Two 1 mm plastic wing skins meet edge to edge along a straight leading edge, with only their own thickness to bond, and something must back that seam. The seam lies 13.8 mm above the wing's flat underside; inside, the upper skin curves back as an ellipse to its crest 31 mm higher at x 118 from the leading edge, and the lower skin to its lowest line 13 mm lower at x 67. End ribs close the panel with their inner faces 1,034 mm apart, connectors start at x 23, the load is air at 30 m/s and knocks in handling, and each of the 40 aircraft a year takes one.

A light, straight stick does this job. Spruce glues well, and a bevelled strip sawn to 1,033.8 mm needs no mould; it weighs about 20 g.

The section starts 1.2 mm behind the leading edge, just inside the skins, and ends at 6 mm. It is about 2 mm high in front and 13.7 mm at the back. Between them one more corner on each side, at 2.5 mm, brings the flat faces close to the curved skins, and adhesive fills the rest. Six straight faces can be sawn or planed, which a true ellipse could not.

The depth of 4.8 mm is enough because the skins open quickly: the upper one gets about 9 mm of bonded width and the lower one 6 mm, in place of a 1 mm edge.

The model, in FreeCAD:

```python
"""Centre nose strip."""

import FreeCAD as App
import Part
from FreeCAD import Vector

BOND = 0.1
PLY = 3
ROOT_CHORD = 395
JOINT_Y = 520
NOSE_RISE, THICKNESS, CREST, CHIN = 0.035, 0.117, 0.3, 0.17  # Clark Y, in chords
SKIN = 1
NOSE_STRIP_X = (1.2, 2.5, 6)  # the corners of the strip behind the leading edge's seam


def quarter(nose, crest):
    """A quarter ellipse from a leading edge to where it runs level."""
    k = 0.5523
    curve = Part.BezierCurve()
    curve.setPoles([
        Vector(nose[0], 0, nose[1]),
        Vector(nose[0], 0, nose[1] + k * (crest[1] - nose[1])),
        Vector(crest[0] - k * (crest[0] - nose[0]), 0, crest[1]),
        Vector(crest[0], 0, crest[1]),
    ])
    return curve


def height_at(curve, x):
    """The height of a quarter ellipse at x."""
    low, high = 0.0, 1.0
    for _ in range(50):
        middle = (low + high) / 2
        if curve.value(middle).x < x:
            low = middle
        else:
            high = middle
    return curve.value(low).z


def wing_heights(x, chord, inset=SKIN + BOND):
    """The inside of the bottom and of the top skin."""
    nose = (inset, NOSE_RISE * chord)
    lower = quarter(nose, (CHIN * chord, inset))
    upper = quarter(nose, (CREST * chord, THICKNESS * chord - inset))
    return height_at(lower, x + 0.01), height_at(upper, x + 0.01)


CENTRE_STRIP_L = 2 * (JOINT_Y - PLY - BOND)


def nose_section(chord):
    """It fills the nose at that chord; its origin is on the seam."""
    sides = [[(x, round(z - NOSE_RISE * chord, 1)) for z in wing_heights(x, chord)] for x in NOSE_STRIP_X]
    return [low for low, _ in sides] + [high for _, high in sides[::-1]]


length = CENTRE_STRIP_L

points = [Vector(x, -length / 2, z) for x, z in nose_section(ROOT_CHORD)]
profile = Part.Face(Part.makePolygon(points + points[:1]))

result = profile.extrude(Vector(0, length, 0))
Part.show(result)
```
